Just before a helium compressor, two small streams of oil must be metered into its suction gas. Lengths are from the end of the incoming gas pipe, along its axis.

- Gas pipes: copper, 12 mm outside, on one axis, with their ends 56 mm apart.
- Oil comes down two upright 6 mm tubes, at 14 mm (separator drain) and 46 mm (injection). They stand 18 mm to the right of the gas axis, seen along the flow, and end 13 mm above it.
- Each stream passes a screwed-in jet: M5 for the drain, M6 for the injection. Both have a shank of 8 mm and a slotted head, 9 mm wide and 4 high, that seals underneath.
- All pipes are brazed in. The jets must go in afterwards, and come out later with a screwdriver.
- G1/4 plugs are available, 10.5 mm deep when tight.
- A bracket lies 24 mm below the gas axis, with holes for M6 at 28 and 50 mm, under the line of the oil tubes.
- Oil pressure: 26 bar at most.
- 300 a year.

Brazing heat and flux would spoil fine jets, so each jet sits in a room of its own that stays open until the pipes are in. The flux is flushed out through the rooms; then jets and plugs follow.

The body is milled from brass bar, which cuts cleanly and brazes to copper. It is 76 mm long: the 56 between the pipes and a 10 mm socket at each end. A 10 mm gallery joins them.

Both rooms open on the side away from the gallery, and each lies in line with its jet, so a screwdriver reaches the slot through the plug's hole. They are 11.8 mm wide, which passes the 9 mm head, and 20 mm deep. Plug and head leave 5.5 mm between them, and the 4 mm oil drilling comes in at the edge of that gap. Behind the room's floor, 9 mm of brass holds the 8 mm shank, so the jet doesn't stick out into the gas. The unlike threads keep the jets from changing places.

Two M6 threads underneath, 11 mm deep, take the bracket's bolts.

The model, in OpenSCAD:

```openscad
// Suction block. Oil comes down from each oil tube into a plugged room, and leaves it through a jet into the gallery.
// x starts at the end face where the gas comes in, 10 mm before the end of the incoming pipe;
// y starts at the line of the oil tubes, and z at the underside, which lies on the bracket.

$fn = 96;
eps = 0.01;

// rotations that point z along an axis
PX = [0, 90, 0];
NX = [0, -90, 0];
PY = [-90, 0, 0];
UP = [0, 0, 0];
DOWN = [180, 0, 0];

G14 = 13.16;
G14_CORE = 11.8;
LEAD_IN = 0.5;  // chamfer at the mouths of sockets, threads and seats
LOW_TUBE = [12, 1.2, 30, 10];  // gas pipes: outside, wall, bend radius, socket depth
OIL_TUBE = [6, 1, 12, 8];  // oil tubes, likewise
BRAZE_PLAY = 0.1;
BLOCK_TAPPED = 11;
SUCTION_BLOCK = [76, 44, 45];
SUCTION_FLOOR = 24;
// across the block, from the line of the oil tubes and bolts
PLUG_FACE = -16;
SUCTION_GALLERY = 18;
JET_PORTS = [56, 24];  // injection, drain
SUCTION_BOLTS = [38, 60];
LOW_GALLERY = 10;
OIL_WAY = 4;
JET_THREADS = [[6, 1], [5, 0.8]];  // unlike, so that the two can't change places
JET_ROOM = 20;  // behind a G1/4 plug
JET_ROOM_TAPPED = 13;

length = SUCTION_BLOCK[0];
top = SUCTION_BLOCK[2];

// A place whose z points along way.
module at(point, way = UP) {
    translate(point) rotate(way) children();
}

module bore(d, depth, point, way) {
    at(point, way)
        translate([0, 0, -eps]) cylinder(d = d, h = depth + eps);
}

// A blind hole that ends in the drill's point.
module drill(d, depth, point, way) {
    at(point, way)
        rotate_extrude()
            polygon([[0, -eps], [d / 2, -eps], [d / 2, depth], [0, depth + 0.3 * d]]);
}

module lead_in(d, point, way) {
    at(point, way)
        translate([0, 0, -eps])
            cylinder(r1 = d / 2 + LEAD_IN + eps, r2 = d / 2, h = LEAD_IN + eps);
}

module tapped(d, pitch, depth, point, way) {
    drill(d - pitch, depth + 3 * pitch, point, way);
    bore(d, depth, point, way);
    lead_in(d, point, way);
}

module socket(tube, point, way) {
    bore(tube[0] + BRAZE_PLAY, tube[3], point, way);
    lead_in(tube[0] + BRAZE_PLAY, point, way);
}

difference() {
    translate([0, PLUG_FACE, 0]) cube(SUCTION_BLOCK);

    bore(LOW_GALLERY, length, [0, SUCTION_GALLERY, SUCTION_FLOOR], PX);
    socket(LOW_TUBE, [0, SUCTION_GALLERY, SUCTION_FLOOR], PX);
    socket(LOW_TUBE, [length, SUCTION_GALLERY, SUCTION_FLOOR], NX);

    for (i = [0 : len(JET_PORTS) - 1]) {
        x = JET_PORTS[i];
        d = JET_THREADS[i][0];
        mouth = [x, PLUG_FACE, SUCTION_FLOOR];

        bore(G14_CORE, JET_ROOM, mouth, PY);
        bore(G14, JET_ROOM_TAPPED, mouth, PY);
        lead_in(G14, mouth, PY);
        bore(d, SUCTION_GALLERY - PLUG_FACE, mouth, PY);
        lead_in(d, mouth + [0, JET_ROOM, 0], PY);
        bore(OIL_WAY, top - SUCTION_FLOOR, [x, 0, top], DOWN);
        socket(OIL_TUBE, [x, 0, top], DOWN);
    }

    for (x = SUCTION_BOLTS)
        tapped(6, 1, BLOCK_TAPPED, [x, 0, 0], UP);
}
```
